Deck for a walking toy robot, indoor, 200,000 a year. Datum: x right, y forward, z up from the ground.

It screws (2.6 mm) to frame posts at (±20, −76) and (±20, 12), tops z 81.5, and (±33, 110), top z 92.5. Frame posts 8.6 mm thick at (±75, 23.6) and (±75, 73) pass it and need bracing. It closes the gears: 6 mm bushes at (±27.4, 65.7), seat z 101.2; 3 mm axles at (±25.7, 45.7). Two 24.2 mm motors stand at (±45.5, 57.2), pinions down, under caps with 2.6 mm screws at (±52.5, 72.3) and (±38.5, 42.2).

A dart launcher, 72 mm round, tilts in it on 4 mm shoulder screws at y −103, z 100.3, pads 50.6 mm apart. Also carried: 50 mm turbines at x ±53, z 93, on plane y −115; eyes on plane y 116, screws x ±9.5, z 98, each with two 1.1 mm lamp leads to be held at x ±22, clear of the front legs; lift bracket, screws (9.5, 86) and (9.5, 95), pushed with 20 N, whose gear and crank reach down to z 91 at x 1 to 15, y 40 to 68; top plate screw (0, 106), z 142. Plugs pass up at y 30.

Nearly everything above the gears meets here, so one piece holds all the positions and saves joints. At this volume an ABS moulding with slides for the side holes is worth its tool.

The rear is a well for the launcher. Its inner faces stand 38.3 mm from the centre, 2.3 mm clear of the 36 mm radius, and flare higher up. Local blocks beside the pivots carry the shoulder screws, and small cradles hold the launcher while these go in.

The front is a 2 mm shelf at z 92.5. Its ears reach out to the four tall posts and end in shallow notches against their inner sides, and so prop them against each other. Turrets rise from it to the upper bushes, and four small pegs centre each motor. Plumb walls at both ends take turbines and eyes. Most walls are 1.8 mm with rounded inside corners, and the openings into the turbines lean 4° so that the mould's steels can shut on each other.

CAD program (FreeCAD, mm):

```python
"""Deck. The launcher's well, and ahead of it the shelf that shuts the walking gears and carries the motors."""

import math
import FreeCAD as App
import Part
from FreeCAD import Vector

WALL = 1.8  # of shells and cases
DRAFT = 1.0
SHUT_OFF = 4  # the lean of faces on which a mould's halves slide shut
CORNER, ROOT = WALL / 2, 0.6  # inside radii between walls, and at the roots of ribs and bosses
PILOT = 2.1
CLEAR = 2.9
SMALL_PILOT = 1.75
BOSS = 5.8
AXLE_SEAT = 3.06
HIP_X, HIP_Z, HIP_PITCH = 81, 93, 91.2
HIP_YS = (-HIP_PITCH, 0, HIP_PITCH)
CRANK_REACH = 26
SWEEP = 6  # the legs swing about a line that points a little to the rear
MODULE = 0.8
IDLER_TEETH = 64
PINION_TEETH = 10
WHEEL_TEETH = 40
FLOOR_Z = 72
WHEEL_Z, CLUTCH_Z, SHELF_Z = 81, 87.5, 92.5
DECK_Z, WELL_X, WELL_TOP_X, SHOULDER = 81.5, 38.3, 46, (104, 111)  # the launcher's well flares between these heights
SHELF_TOP = SHELF_Z + 2
LINER_POST_X = 75
LINER_POST_OFF = 24.7
LINER_POST_D = 9.2
PLATE_Z = 110
PLATE = [(35, 0, 130, 42.5, 2), (60, 0, 108, 42.5, 2), (88, 0, 89, 40, 2), (105, 0, 85, 36.5, 2), (132, 0, 77, 30.5, 2)]
PLATE_SCREWS = ((0, 106), (42, 64), (-42, 64))
TURBINE_X = 53
TURBINE_Y = -115
TURBINE_R = 25
EYE_Z = 98
FACE_Y = 116
LAUNCHER_AT = (0, -76, 135)
ELEVATION = 35
PIVOT = (-42, -13)
PIVOT_SCREW = (4, 4.1, 5.6)
TAIL_HALF = 25

XY = App.Placement()
XZ = App.Placement(Vector(), App.Rotation(Vector(1, 0, 0), 90))  # x, z; its normal is -y
YZ = App.Placement(Vector(), App.Rotation(Vector(1, 1, 1), 120))  # y, z; its normal is +x


def polar(r, angle, about=(0, 0)):
    return about[0] + r * math.cos(math.radians(angle)), about[1] + r * math.sin(math.radians(angle))


def lean(height, draft=DRAFT):
    return abs(height) * math.tan(math.radians(draft))


def both(points):
    """The points and their mirror images about x = 0."""
    return [(side * p[0], *p[1:]) for side in (1, -1) for p in points]


def midpoint(edge):
    return edge.valueAt(edge.getParameterByLength(edge.Length / 2))


def inside_corners(part):
    """The edges at which two faces meet in a hollow corner of 55 degrees or more."""
    solids, corners = part.Solids, []
    for edge in part.Edges:
        faces = part.ancestorsOfType(edge, Part.Face)
        if len(faces) != 2:
            continue
        at = midpoint(edge)
        a, b = (face.normalAt(*face.Surface.parameter(at)) for face in faces)
        if a.getAngle(b) <= math.radians(55):
            continue
        # a step out of one face and into the other stays in the material only at a hollow corner
        probe = at + (a - b) * 0.02
        if any(solid.isInside(probe, 1e-5, False) for solid in solids):
            corners.append(edge)
    return corners


def ease(part, radius, where):
    """Rounds the hollow corners of the part whose middles lie there."""
    return part.makeFillet(radius, [edge for edge in inside_corners(part) if where(midpoint(edge))]).removeSplitter()


def turned(points, at=(0, 0), plane=XY):
    """A solid of revolution standing on the plane, from (radius, height) corners."""
    corners = [Vector(r, 0, z) for r, z in points]
    solid = Part.Face(Part.makePolygon([*corners, corners[0]])).revolve(Vector(0, 0, 0), Vector(0, 0, 1), 360)
    return solid.transformed((plane * App.Placement(Vector(*at, 0), App.Rotation())).toMatrix())


def post(at, d, z0, z1, draft=DRAFT, plane=XY):
    """A round post or hole, d across at z0, that tapers toward z1."""
    (low, r0), (high, r1) = sorted([(z0, d / 2), (z1, d / 2 - lean(z1 - z0, draft))])
    base = Vector(*at, low)
    solid = Part.makeCone(r0, r1, high - low, base) if draft else Part.makeCylinder(d / 2, high - low, base)
    return solid.transformed(plane.toMatrix())


def hole(at, d, z0, z1, plane=XY):
    return post(at, d, z0, z1, 0, plane)


def socket(at, d, z0, z1):
    """A blind hole for a pin, with a lead-in at its mouth z0; a deep one is parallel only at its floor."""
    way, spare = math.copysign(1, z1 - z0), max(abs(z1 - z0) - 25 / d, 0)
    r, neck = d / 2 + lean(spare, 0.7), [(d / 2, z0 + way * (spare + 0.4))] * (spare > 0)
    return turned([(0, z0 - way * 0.3), (r + 0.3, z0 - way * 0.3), (r + 0.3, z0), (r, z0 + way * 0.4), *neck, (d / 2, z1), (0, z1)], at)


def pilot(at, d, z0, z1):
    """The drafted hole in which a tapping screw cuts its thread, with a lead-in at its mouth z0."""
    way, r = math.copysign(1, z1 - z0), d / 2 + 0.04
    return turned([(0, z0 - way * 0.3), (r + 0.3, z0 - way * 0.3), (r + 0.3, z0), (r, z0 + way * 0.4), (r - lean(z1 - z0, 0.6), z1), (0, z1)], at)


def inset(points, by):
    """The polygon with each side moved inward."""
    ring = list(zip(points[-1:] + points[:-1], points, points[1:] + points[:1]))
    hand = math.copysign(1, sum(a[0] * b[1] - b[0] * a[1] for a, b, _ in ring))
    out = []
    for a, b, c in ring:
        n, m = (Vector(p[1] - q[1], q[0] - p[0], 0).normalize() * hand for p, q in ((a, b), (b, c)))
        step = (n + m) * (by / (1 + n.dot(m)))
        out.append((b[0] + step.x, b[1] + step.y, *b[2:]))
    return out


def contour(points, z):
    """The edges of an outline at height z through (x, y) or (x, y, corner radius)."""
    corners, edges = [], []
    for a, b, c in zip(points[-1:] + points[:-1], points, points[1:] + points[:1]):
        p = Vector(b[0], b[1], z)
        if len(b) < 3:
            corners.append((p,))
            continue
        u, v = ((Vector(q[0], q[1], z) - p).normalize() for q in (a, c))
        r, half = b[2], u.getAngle(v) / 2
        corners.append((p + u * (r / math.tan(half)), p + (u + v).normalize() * (r / math.sin(half) - r), p + v * (r / math.tan(half))))
    for this, following in zip(corners, corners[1:] + corners[:1]):
        if len(this) > 1:
            edges.append(Part.Arc(*this).toShape())
        edges.append(Part.makeLine(this[-1], following[0]))
    return edges


def slab(points, z0, z1):
    """A drafted extrusion: the outline lies at z0 and tapers toward z1."""
    foot = [Vector(x, y, z0) for x, y in points]
    top = [Vector(x, y, z1) for x, y in inset(points, lean(z1 - z0))]
    sides = [[foot[k - 1], foot[k], top[k], top[k - 1]] for k in range(len(foot))]
    return Part.Solid(Part.Shell([Part.Face(Part.makePolygon([*ring, ring[0]])) for ring in (foot, top, *sides)]))


def prism(points, z0, z1, plane=XY):
    return Part.Face(Part.Wire(contour(points, z0))).extrude(Vector(0, 0, z1 - z0)).transformed(plane.toMatrix())


def rect(x0, y0, x1, y1, *radius):
    return [(x0, y0, *radius), (x1, y0, *radius), (x1, y1, *radius), (x0, y1, *radius)]


def profile(rows):
    """Fine rows on a curve that passes through the given ones and never overshoots them."""
    steps = [math.hypot(b[0] - a[0], max(abs(v - u) for u, v in zip(a[1:4], b[1:4]))) for a, b in zip(rows, rows[1:])]
    rates = [[(v - u) / h for u, v in zip(a, b)] for a, b, h in zip(rows, rows[1:], steps)]
    slopes = [rates[0], *([2 * p * q / (p + q) if p * q > 0 else 0 for p, q in zip(a, b)] for a, b in zip(rates, rates[1:])), rates[-1]]
    return [*([(1 + 2 * t) * (1 - t) ** 2 * a + t * (1 - t) ** 2 * h * p + t * t * (3 - 2 * t) * b + t * t * (t - 1) * h * q for a, b, p, q in zip(rows[k], rows[k + 1], slopes[k], slopes[k + 1])]
              for k, h in enumerate(steps) for t in (i / 24 for i in range(24))), list(rows[-1])]


def between(keys, rows, key):
    k = min(max(sum(other <= key for other in keys) - 1, 0), len(keys) - 2)
    t = (key - keys[k]) / (keys[k + 1] - keys[k])
    return [a + (b - a) * t for a, b in zip(rows[k], rows[k + 1])]


def height(rows, x, y):
    """How high the skin stands over its base at x, y."""
    fine = profile(rows)
    _, middle, half, high, n = between([r[0] for r in fine], fine, y)
    return high * max(1 - abs((x - middle) / half) ** n, 0) ** (1 / n)


def apart(teeth_a, teeth_b):
    return MODULE * (teeth_a + teeth_b) / 2


WALK_CAN = (24.2, 18.3, 30.8, 8, 2, 10, 6, 3.5)
BUSH = (6, 4, 9, 1.5)  # sintered: outer diameter, length, flange and its thickness
CRANKS = [polar(CRANK_REACH, 180 - SWEEP, (HIP_X, y)) for y in HIP_YS]
IDLERS = [(x, y + HIP_PITCH / 2) for x, y in CRANKS[:2]]
LINER_POSTS = [(LINER_POST_X, y + way * LINER_POST_OFF) for _, y in IDLERS for way in (-1, 1)]
COMPOUND_AT = polar(apart(IDLER_TEETH, PINION_TEETH), 185, IDLERS[1])
CLUTCH_AT = polar(apart(WHEEL_TEETH, PINION_TEETH), 85, COMPOUND_AT)
MOTOR_WAY = -25
MOTOR_AT = polar(apart(WHEEL_TEETH, PINION_TEETH), MOTOR_WAY, CLUTCH_AT)
CAP_EARS = 16.6
CLUTCH_SPRING = 8
TURRET_TOP = 105
SPRING_FOOT = CLUTCH_Z + 2
BUSH_SEATS = (WHEEL_Z - 0.15 - BUSH[3], SPRING_FOOT + CLUTCH_SPRING + 2.2 + BUSH[3])  # of a clutch, in frame and deck


def plate_under(at):
    return PLATE_Z + height(PLATE, *at) - WALL


PLATE_SEATS = [round(plate_under(at) - 2.5) for at in PLATE_SCREWS]
DECK_SCREWS, SHELF_SCREWS = both([(20, -76), (20, 12)]), both([(33, 110)])
BRACKET_SCREWS = ((9.5, 86), (9.5, 95))
EYE_SCREWS = both([(9.5, EYE_Z)])  # x, z
FACE_WALL_TOP, CLIP_X, CLIP_Z = 106, 22, 102  # the wall that carries the eyes, and where it holds a lamp's lower lead
WIRE_HOLE = rect(-14, 25.5, 14, 33.5, 2)


def motor_place(side):
    return App.Placement(Vector(side * MOTOR_AT[0], MOTOR_AT[1], SHELF_TOP), App.Rotation(Vector(0, 0, 1), side * (MOTOR_WAY + 90)))


CAP_SCREWS = [tuple(motor_place(side).multVec(Vector(way * CAP_EARS, 0, 0)))[:2] for side in (1, -1) for way in (1, -1)]
LEDGE = [(-116, 117.6), (-62, 128.5), (-56, 133.5), (20, 139), (24, SHELF_Z + 1)]  # y, z along the top of the well's walls
LEDGE_X, STEP_Y, COWL_Y = 60, 22, -106
EAR_BACK = [(LEDGE_X, STEP_Y + 1.4), (LEDGE_X + 6, LINER_POSTS[2][1] - 2.6)]  # the shelf's rear edge, outboard of the ledges
LAUNCHER = App.Placement(Vector(*LAUNCHER_AT), App.Rotation(Vector(1, 0, 0), ELEVATION))
PIVOT_AT = LAUNCHER.multVec(Vector(0, *PIVOT))
PIVOT_PAD_X = TAIL_HALF + 0.3  # the tail's pads, against which the pivot screws' shoulders are drawn
PIVOT_HEAD_X = PIVOT_PAD_X + PIVOT_SCREW[1]


def well(by, z0=DECK_Z):
    """The launcher's well, `by` outside its inner face."""
    low, high = (z - 0.4 * by for z in SHOULDER)
    side = [(WELL_X + by, z0, CORNER + by), (WELL_X + by + lean(low - z0), low, 2 * WALL - by), (WELL_TOP_X + by, high, WALL + by), (WELL_TOP_X + by + lean(150 - high), 150)]
    return prism([*side, *((-x, *rest) for x, *rest in side[::-1])], -60, 140, XZ)


def sponson(by, half=LEDGE_X):
    """What lies under the ledges, `by` inside their skin."""
    return prism(inset([*LEDGE, (LEDGE[-1][0], 40), (-125, 40), (-125, LEDGE[0][1])], by), -half - by, half + by, YZ)


def behind_cowls(by):
    """All that lies behind the leaning edge at which the well's walls open into the turbines' cowls."""
    top = HIP_Z + TURBINE_R
    return prism([(-140, 0), (COWL_Y + by + lean(top, SHUT_OFF), 0), (COWL_Y + by - lean(150 - top, SHUT_OFF), 150), (-140, 150)], -90, 90, YZ)


def upright_thick(z, way):
    """Of the wall that carries the turbines (way 1) or the eyes (-1)."""
    return 2.2 + way * lean(z - HIP_Z, 0.7) * math.copysign(1, z - HIP_Z)


def upright(y, way, z0, z1):
    """The section of a wall whose face at y is plumb."""
    return [(y, z0), (y + way * upright_thick(z0, way), z0), (y + way * upright_thick(z1, way), z1), (y, z1)]


def pivot_hole(way):
    """The bearing of a pivot screw's shoulder, and the way in for its head and the driver."""
    r, head, seat = PIVOT_SCREW[0] / 2 + 0.1, PIVOT_SCREW[2] / 2 + 0.2, PIVOT_HEAD_X - 0.3
    return turned([(0, way * (TAIL_HALF - 1)), *((radius, way * x) for radius, x in ((r, TAIL_HALF - 1), (r, seat - 0.4), (r + 0.4, seat), (head, seat), (head, 60))), (0, way * 60)], (PIVOT_AT.y, PIVOT_AT.z), YZ)


def lead_clips():
    """Keyholes in the front wall. A lamp's two leads are pressed through the neck, and so stay ahead of the front leg's moving inner end"""
    half = [(0.7, CLIP_Z - 0.7), (0.7, CLIP_Z + 2), (0.45, CLIP_Z + 2.4), (0.45, CLIP_Z + 3.2), (1.2, FACE_WALL_TOP)]
    outline = [*half, *((-dx, z) for dx, z in half[::-1])]
    return [prism([(x + dx, z) for dx, z in outline], -FACE_Y - 1, 2.6 - FACE_Y, XZ) for x in (CLIP_X, -CLIP_X)]


ears, (_, rear), (_, front) = LINER_POST_X - 2, *LINER_POSTS[2:]  # they locate the deck between the frame's front posts, and brace these against the legs' load
shelf = [*EAR_BACK, (ears, rear - 2.6), (ears, rear + 6), (LEDGE_X, rear + 16), (LEDGE_X, front - 16), (ears, front - 6), (ears, front + 2.6), (54, front + 2.6), (40, 77), (40, FACE_Y - 1)]

deck = sponson(0)
deck = deck.cut([
    sponson(WALL).cut(well(WALL)),
    prism(rect(-70, -140, 70, 40), 0, DECK_Z),
    well(0, DECK_Z + WALL),
    prism(rect(-70, -140, 70, TURBINE_Y), 0, 150),
    prism(rect(-70, STEP_Y + 0.1, 70, 40), 0, SHELF_Z),
]).removeSplitter()
step = prism([(STEP_Y - 0.4, DECK_Z), (STEP_Y + 1.6, DECK_Z), (STEP_Y + 2, SHELF_TOP), (STEP_Y, SHELF_TOP)], -70, 70, YZ)
deck = deck.fuse(step.common(well(WALL))).removeSplitter()
deck = deck.fuse(slab([*shelf, *((-x, y) for x, y in shelf[::-1])], SHELF_Z, SHELF_TOP)).removeSplitter()
deck = ease(deck, CORNER, lambda at: at.y < STEP_Y + 3 and abs(at.x) < LEDGE_X - 1 and abs(at.z - SHELF_TOP) > 0.01)
deck = ease(deck, CORNER, lambda at: at.y < STEP_Y + 3 and WELL_TOP_X < abs(at.x) < LEDGE_X - 1)
deck = deck.cut([post(at, LINER_POST_D - 2 * lean(SHELF_Z - FLOOR_Z - 1.5, 0.8) + 0.1, SHELF_Z - 1, SHELF_TOP + 1, 0.8) for at in both(LINER_POSTS[2:])]).removeSplitter()

for way in (1, -1):
    barrel = lambda r, y: hole((way * TURBINE_X, HIP_Z), r * 2, -TURBINE_Y, -y, XZ)
    deck = deck.fuse(barrel(TURBINE_R - 0.5, COWL_Y).common(well(WALL - 0.2, DECK_Z + 1))).removeSplitter()
    deck = deck.fuse(slab(rect(way * (TAIL_HALF + 0.5), TURBINE_Y + 0.6, way * (TAIL_HALF + 4.2), PIVOT_AT.y + 5), DECK_Z + 1, PIVOT_AT.z + 4.5)).removeSplitter()
    opening = slab(rect(way * (TAIL_HALF + 3.6), TURBINE_Y + 1, way * TURBINE_X, 0), DECK_Z - 0.1, 130).common(behind_cowls(0))
    deck = deck.cut(opening.common(barrel(TURBINE_R - 2.3, 0).fuse(prism(rect(-70, -140, 70, 0), 0, HIP_Z)))).removeSplitter()
    seat = barrel(TURBINE_R - 0.6, 0).fuse([
        prism(rect(way * (WELL_TOP_X + 1), -140, way * LEDGE_X, 0), HIP_Z, LEDGE[0][1] - 0.2),
        prism(rect(way * (TAIL_HALF + 1), -140, way * TURBINE_X, 0), 0, HIP_Z),
    ])
    deck = deck.fuse(prism(upright(TURBINE_Y, 1, DECK_Z, 130), -90, 90, YZ).common(seat)).removeSplitter()
deck = ease(deck, ROOT, lambda at: abs(at.y - TURBINE_Y - upright_thick(at.z, 1)) < 0.01)

deck = deck.fuse(prism(upright(FACE_Y, -1, SHELF_Z, FACE_WALL_TOP), -26, 26, YZ)).removeSplitter()
turrets = [post(at, d, SHELF_Z + 1, top) for at in both([CLUTCH_AT]) for d, top in ((15.4, BUSH_SEATS[1] + 2), (9.8, TURRET_TOP))]
deck = deck.fuse(turrets + [post(at, 6.6, SHELF_Z, WHEEL_Z + 4.15) for at in both([COMPOUND_AT])]).removeSplitter()
deck = deck.fuse([post(at, BOSS, SHELF_Z + 1, SHELF_Z - 5.8) for at in [*BRACKET_SCREWS, *CAP_SCREWS]]).removeSplitter()
deck = deck.fuse(post(PLATE_SCREWS[0], 9.4, SHELF_Z + 1, PLATE_SEATS[0], 1.5)).removeSplitter()
deck = ease(deck, ROOT, lambda at: at.y > STEP_Y + 3 and abs(abs(at.z - SHELF_Z - 1) - 1) < 0.01)
deck = deck.fuse([post(polar(WALK_CAN[0] / 2 + 1.15, a), 2.2, -0.5, 3, plane=motor_place(side)) for side in (1, -1) for a in (36, 144, 216, 324)]).removeSplitter()  # these centre the motors' cans

deck = deck.cut(prism(rect(-TAIL_HALF - 0.5, -130, TAIL_HALF + 0.5, -86, 4), 70, DECK_Z + 3)).removeSplitter()  # for the tail
deck = deck.cut([
    *(post(at, 12, SHELF_Z - 0.1, BUSH_SEATS[1]) for at in both([CLUTCH_AT])),
    *(socket(at, BUSH[0] - 0.05, BUSH_SEATS[1], TURRET_TOP + 0.1) for at in both([CLUTCH_AT])),
]).removeSplitter()
deck = deck.cut([
    *(socket(at, AXLE_SEAT, WHEEL_Z + 4.15, SHELF_Z) for at in both([COMPOUND_AT])),
    *(hole(at, 11, SHELF_Z - 1, SHELF_TOP + 1) for at in both([MOTOR_AT])),
]).removeSplitter()
deck = deck.cut([pilot(at, PILOT, SHELF_TOP, SHELF_Z - 4.6) for at in [*BRACKET_SCREWS, *CAP_SCREWS]]).removeSplitter()
deck = deck.cut([
    post(PLATE_SCREWS[0], 6, SHELF_Z - 0.1, PLATE_SEATS[0] - 8.5, 1.5),
    pilot(PLATE_SCREWS[0], SMALL_PILOT, PLATE_SEATS[0], PLATE_SEATS[0] - 7),
]).removeSplitter()
deck = deck.cut([
    *(hole(at, CLEAR, DECK_Z - 1, DECK_Z + 3) for at in DECK_SCREWS),
    *(hole(at, CLEAR, SHELF_Z - 1, SHELF_TOP + 1) for at in SHELF_SCREWS),
]).removeSplitter()
deck = deck.cut([
    prism(rect(-0.1, 36, 15.5, 72, 2), SHELF_Z - 1, SHELF_TOP + 1),
    prism(WIRE_HOLE, SHELF_Z - 1, SHELF_TOP + 1),
]).removeSplitter()  # for the lift crank and the wires

for way in (1, -1):  # cradles hold the tail while its screws go in
    cradle = slab(rect(way * (TAIL_HALF - 0.7), PIVOT_AT.y - 3.4, way * (TAIL_HALF + 1), PIVOT_AT.y + 3.4), DECK_Z + WALL, PIVOT_AT.z - 2)
    deck = deck.fuse(cradle.cut(hole((PIVOT_AT.y, PIVOT_AT.z), 7.3, -TAIL_HALF - 2, TAIL_HALF + 2, YZ))).removeSplitter()
    deck = deck.cut(pivot_hole(way)).removeSplitter()
deck = deck.cut([
    *(hole((x, HIP_Z + dz), CLEAR, 105, 120, XZ) for x in (TURBINE_X, -TURBINE_X) for dz in (0, 14)),
    *(hole(at, CLEAR, -FACE_Y - 1, -FACE_Y + 5, XZ) for at in EYE_SCREWS),
]).removeSplitter()
deck = deck.cut(lead_clips()).removeSplitter()

result = deck
Part.show(result)
```
